- Seals and supports the lead where it leaves a waterproof plastic housing (IP67).
- Datum: outer face of the wall, at the height of the housing's joint.
- The wall is 1.93 mm thick. Its window is 5.4 mm wide and 3.0 mm high, with 0.8 mm corner radii at the top. It is open downward until the flat rim of a hollow cover closes its outer 1.1 mm at the joint.
- Over the wall's inner 0.8 mm, the window continues 0.8 mm below the joint through a locating lip.
- The inner face of the wall and lip is flat to 2.9 mm each side of the window's middle. From there it slants into the housing at 45 degrees; a 0.8 mm radius rounds this corner and starts 2.5 mm from the middle.
- Lead: three 1.3 mm wires side by side at 1.3 mm pitch, bonded by 0.4 mm webs, centred 1.5 mm above the joint.
- A silicone sealing cord, 0.53 wide and 0.7 high, runs along the joint under this part, 0.75 mm inside the outer face.
- The housing is tipped, lead end first, through an opening about 1 mm longer than itself.
- The lead is bent and tugged in use.
- Quantity: 50,000 a year.

The part has to press on a wall, a cover, a cord and three wires at once, so it is moulded in soft silicone round a side core for the wires.

The neck is 0.2 mm oversize at the top and on each side, so closing the housing squeezes it into the window. A 6.4 x 4.4 mm flange outside and a 0.7 mm keeper inside trap it in the wall. The keeper reaches 0.8 mm below the joint to back the opening in the lip. A square-edged keeper 6.8 mm wide would run its side edges about 0.5 mm into the slanting inner face of the wall. So it is 6.4 mm wide, which still holds 0.5 mm on each side of the window, and its two upright edges on the wall side are bevelled by 0.5 mm at 45 degrees, straight on up through the round top corners. The bevels clear the slant by about 0.1 mm. The neck runs on into the keeper, so that its oversize leaves no notch at the foot of the bevels.

The sealing cord runs through a groove 0.75 mm wide under the neck. It is only 0.42 mm deep, because both parts are soft and share the squeeze.

Each wire hole is 1.14 mm for a 1.3 mm wire. A 0.4 mm slot joins the holes to fit the web between the wires. A tapered boot, 3.1 mm long, supports the lead as it bends.

The model, in CadQuery:

```python
"""Grommet. Origin: the lead's middle on the wall's outer face. A flange on each side of the wall holds it."""

import cadquery as cq

LENGTH = 32.4
BASE_Z = 0.3  # underside of the cover
LOWER_Z = BASE_Z + 6.0  # joint of cover and housing
RING_L = 30.7
GROOVE_W = 0.75
LIP_T = 0.8
LIP_H = 0.8
LIP_OUT = -GROOVE_W / 2
LIP_IN = LIP_OUT - LIP_T
WIRE_D = 1.3
WIRE_WEB, WIRE_GRIP = 0.4, 0.08  # the web that bonds the wires, and the grommet's grip on them
LEAD_Z = LOWER_Z + 1.5
GROMMET_X = LENGTH / 2 - 0.1  # outer face of the wall at the notch
FLANGE_W, FLANGE_H, FLANGE_T, FLANGE_R, FLANGE_EDGE_R = 6.4, 4.4, 1.1, 0.9, 0.45
BOOT_W, BOOT_H, BOOT_L, BOOT_R, BOOT_TAPER, BOOT_EDGE_R = 5.5, 3.2, 3.1, 0.8, 7, 0.25
NECK_W, NECK_H, NECK_R, NECK_SQUEEZE, NECK_GROOVE_H, KEEPER_T = 5.4, 3.0, 0.8, 0.2, 0.42, 0.7
KEEPER_W, KEEPER_BEVEL = 6.4, 0.5  # clear of the wall's inner face, which slants inward from 2.9 each side of the middle
NECK_L = GROMMET_X - (RING_L / 2 + LIP_IN)
ON_BASE = (True, True, False)


def neck_plan(grow, drop):
    """End view of the grommet's neck, grown at its top and sides and carried down by drop."""
    return (
        cq.Sketch()
        .push([(0, (grow - drop) / 2)])
        .rect(NECK_W + 2 * grow, NECK_H + grow + drop)
        .reset()
        .vertices(">Y")
        .fillet(NECK_R + grow)
    )


def wire_way(reach):
    """The three bonded wires, running reach to each side of the wall's outer face."""
    web = cq.Workplane("XY").box(2 * reach, 2 * WIRE_D, WIRE_WEB)
    return (
        cq.Workplane("YZ")
        .rarray(WIRE_D, 1, 3, 1)
        .circle(WIRE_D / 2 - WIRE_GRIP)
        .extrude(reach, both=True)
        .union(web)
    )


def keeper():
    """The flange inside the wall; its bevels run straight up, as the wall's slanting face does."""
    half, back = KEEPER_W / 2, NECK_L + KEEPER_T
    outline = cq.Workplane("YZ").placeSketch(neck_plan(KEEPER_T, LIP_H)).extrude(-2 * back)
    return (
        cq.Workplane("XY")
        .polyline([(-NECK_L, half - KEEPER_BEVEL), (-NECK_L - KEEPER_BEVEL, half), (-back, half),
                   (-back, -half), (-NECK_L - KEEPER_BEVEL, -half), (-NECK_L, KEEPER_BEVEL - half)])
        .close()
        .extrude(FLANGE_H, both=True)
        .intersect(outline)
    )


flange = (
    cq.Workplane("XY")
    .box(FLANGE_T, FLANGE_W, FLANGE_H, centered=(False, True, True))
    .edges("|X")
    .fillet(FLANGE_R)
    .faces("<X or >X")
    .edges()
    .fillet(FLANGE_EDGE_R)
)

boot = (
    cq.Workplane("YZ")
    .placeSketch(cq.Sketch().rect(BOOT_W, BOOT_H).vertices().fillet(BOOT_R))
    .extrude(BOOT_L, taper=BOOT_TAPER)
    .faces(">X")
    .edges()
    .fillet(BOOT_EDGE_R)
)

# The neck runs on into the keeper, to leave no notch at the foot of its bevels
neck = cq.Workplane("YZ").placeSketch(neck_plan(NECK_SQUEEZE, 0)).extrude(-NECK_L - KEEPER_BEVEL)

# The sealing cord's groove runs on under the neck, shallower because both are soft
groove = (
    cq.Workplane("XY")
    .box(GROOVE_W, FLANGE_W, NECK_GROOVE_H, centered=ON_BASE)
    .translate((RING_L / 2 - GROMMET_X, 0, LOWER_Z - LEAD_Z))
)

grommet = (
    flange.union(boot)
    .union(neck)
    .union(keeper())
    .cut(groove)
    .cut(wire_way(BOOT_L + NECK_L))
)

result = grommet
```
